A sliding finger runs between two rows of caged balls. At each end of its base a stopper keeps both rows from creeping out. 12,000 are needed a year.

Datum: the centre of the base's end face.

- An M2 screw, its head 4 mm across, holds the stopper at the datum.
- Two ledges, 0.4 mm high and 3.9 mm apart, run along the face towards both ball rows.
- The ball centres lie 4.45 mm to either side. The cages run in gaps from 4.0 to 4.9 mm.
- Beyond 4.9 mm is the channel wall, with a race of about 1.5 mm radius round the ball centres. The stopper travels along this race and must never touch it.
- With the fingers closed, 0.9 mm is free for the stopper's thickness.
- Allow for 10 N from a creeping row, at 4.45 mm from the centre.
- Grease and a little coolant mist.

A flat plate does this job, and 12,000 a year suit stamping: pierced at one station, blanked at the next. Stainless 304 stands the mist without a coating.

The plate is 3.8 mm wide and lies between the ledges with 0.1 mm of play. Over its straight length it can turn by less than 1°, so one screw is enough and the ears cannot swing into the races.

Each end is a 90° point that reaches into the race, ahead of the cage and the balls. Its flanks pass 1.06 mm from the ball's centre line, which leaves about 0.4 mm to the race at the middle of each flank and less towards the tip. The corners are rounded by 0.4 mm, so the tip ends 1.33 mm from that line, at least 0.17 mm short of the race. The screw's play in its hole can take about 0.1 mm of this, and the tip still clears.

The thickness is 0.61 mm. With 10 N on one ear, 2.45 mm beyond the screw head's edge, the stress is 24.5 / 0.236 = 104 MPa, about half the yield strength of soft 304.

The model, in build123d:

```python
"""Ball stopper."""

from build123d import *

BALL_D = 3
BALL_Z = 4.45
STOPPER_T, STOPPER_H, STOPPER_R = 0.61, 3.8, 0.4
STOPPER_HOLE = 2.2


def stopper_corners():
    """A plate with an ear that reaches into each race of the guide."""
    ear, h = BALL_Z + BALL_D / 2, STOPPER_H / 2
    half = [(h, ear - h), (0, ear), (-h, ear - h)]
    return half + [(-x, -y) for x, y in half]


with BuildPart() as stopper:
    with BuildSketch() as outline:
        Polygon(*stopper_corners(), align=None)
        fillet(outline.vertices(), STOPPER_R)
        Circle(STOPPER_HOLE / 2, mode=Mode.SUBTRACT)
    extrude(amount=STOPPER_T)

result = stopper.part
```
